On a rotating medical gantry, an upright copper waveguide feeds microwaves from a rotary joint on the axis. This part steadies the guide sideways and makes the joint's rotor turn with the gantry.

Datum: the middle of the mounting edge, the flat top of a 20 mm steel plate that runs along y.

- The edge has M8 threads at y = ±40.
- The guide's centre is at x = −75. It measures 76 mm in y and 38 mm in x, and runs along z.
- The guide warms up and must be free to grow along z.
- Side play: at most 0.3 mm each way.
- Side load: 50 N of weight, and as much again allowed for the joint's drag.
- The guide is already in place when this part goes on, from the plate's side.
- One per machine, 100 a year.

The guide is there first, so the part has to be open on one side: a fork that slides on from the plate. It is cut from 15 mm 6061 plate and drilled for two M8 screws.

The slot is 76.4 mm wide. That leaves 0.2 mm each side, so the guide can slide lengthwise but takes up little angle before it turns the rotor. The slot's end stays 6 mm clear of the guide's near face, and the prongs reach 6 mm past its far face. The guide therefore bears over its full 38 mm depth. Small chamfers at the mouth help it on.

Each prong is 21.8 mm wide and 50 mm long. Even with 100 N at its tip, bending is 5 N m / 1190 mm³ = 4 MPa. Stiffness and handling matter here more than strength.

The model, in build123d:

```python
"""Feed guide fork. Takes the guide's weight where that pulls sideways, and by that guide turns the rotary joint's rotor. The guide is free to grow along z in it.
The origin lies on the gantry's axis; the brief's datum is at x = -1115, y = 0, z = 560, with the same directions."""

from typing import NamedTuple
from build123d import *

Z = Vector(0, 0, 1)
BELOW = (Align.CENTER, Align.CENTER, Align.MAX)


def level(z):
    return Plane.XY.offset(z)


def span(xs, ys, radius=0, mode=Mode.ADD):
    """A rectangle between two pairs of limits."""
    with Locations((sum(xs) / 2, sum(ys) / 2)):
        width, height = abs(xs[1] - xs[0]), abs(ys[1] - ys[0])
        RectangleRounded(width, height, radius, mode=mode) if radius else Rectangle(width, height, mode=mode)


def both(half):
    return (-half, half)


def size(limits):
    return limits[1] - limits[0]


def middle(limits):
    return sum(limits) / 2


def grid(xs, ys, zs):
    """Every point that these coordinates give; each is one number or several."""
    xs, ys, zs = (v if isinstance(v, (tuple, list, range)) else (v,) for v in (xs, ys, zs))
    return [(x, y, z) for x in xs for y in ys for z in zs]


def facing(way, points):
    """Places at these points, with their z pointing that way."""
    return [Location(Plane(point, z_dir=way)) for point in points]


def rod(d, zs, mode=Mode.ADD):
    """A cylinder along z of the present locations, between two limits."""
    with Locations((0, 0, middle(zs))):
        Cylinder(d / 2, abs(size(zs)), mode=mode)


def bore(d, zs):
    rod(d, zs, Mode.SUBTRACT)


PITCH = {3: 0.5, 4: 0.7, 5: 0.8, 6: 1, 8: 1.25, 10: 1.5, 12: 1.75, 16: 2, 20: 2.5}
CLEARANCE = {3: 3.4, 4: 4.5, 5: 5.5, 6: 6.6, 8: 9, 10: 11, 12: 13.5, 16: 17.5, 20: 22}
CAP_HEAD = {3: 5.5, 4: 7, 5: 8.5, 6: 10, 8: 13, 10: 16, 12: 18, 16: 24, 20: 30}
CAP = "ISO4762"
SUNK = "ISO10642"


class Screws(NamedTuple):
    """Like screws. Each seat lies under a head, with z out of the work; grip is what the screw clamps."""
    standard: str
    d: int
    length: int
    grip: float
    seats: list

    def at(self, *places):
        return self._replace(seats=[place * seat for place in places for seat in self.seats])

    def threads(self):
        """The tapped holes that a bought unit has for these screws."""
        ends = lambda seat: [tuple((seat * Pos(0, 0, -z)).position) for z in (self.grip, self.length + 2 * PITCH[self.d])]
        return [{"male": False, "d": self.d, "pitch": PITCH[self.d], "from": a, "to": b} for a, b in map(ends, self.seats)]


def clear(*rows, sunk=0):
    """Clearance holes for these screws; sunk is the depth of a counterbore over the seat."""
    for row in rows:
        with Locations(*row.seats):
            bore(CLEARANCE[row.d], (-row.grip - 1, 1))
            if sunk:
                bore(CAP_HEAD[row.d] + 2, (0, sunk))
            if row.standard == SUNK:
                Cone(row.d / 2, 1.12 * row.d, 0.62 * row.d, align=BELOW, mode=Mode.SUBTRACT)


BACK_X = -1378
SEAM_X = -1115
LAP = 10  # from SEAM_X to the plate's face toward the guide
FRONT_PLATE_X = (SEAM_X - LAP, -1105)
GUIDE_TUBE = (76, 38, 2)
FEED_X = -1190
HAUNCH_Z = 560
FEED_FORK, FEED_FORK_THICK, FEED_FORK_PLAY = ((FEED_X - 25, FRONT_PLATE_X[1]), both(60)), 15, 0.2
FEED_FORK_SCREWS = Screws(CAP, 8, 30, FEED_FORK_THICK, facing(Z, grid(middle(FRONT_PLATE_X), both(40), HAUNCH_Z + FEED_FORK_THICK)))

with BuildPart() as fork:
    with BuildSketch(level(HAUNCH_Z)) as outline:
        span(*FEED_FORK)
        span((BACK_X, FEED_X + GUIDE_TUBE[1] / 2 + 6), both(GUIDE_TUBE[0] / 2 + FEED_FORK_PLAY), 4, Mode.SUBTRACT)
        chamfer(outline.vertices().group_by(Axis.X)[0], 3)
    extrude(amount=FEED_FORK_THICK)
    clear(FEED_FORK_SCREWS)

result = fork.part
```
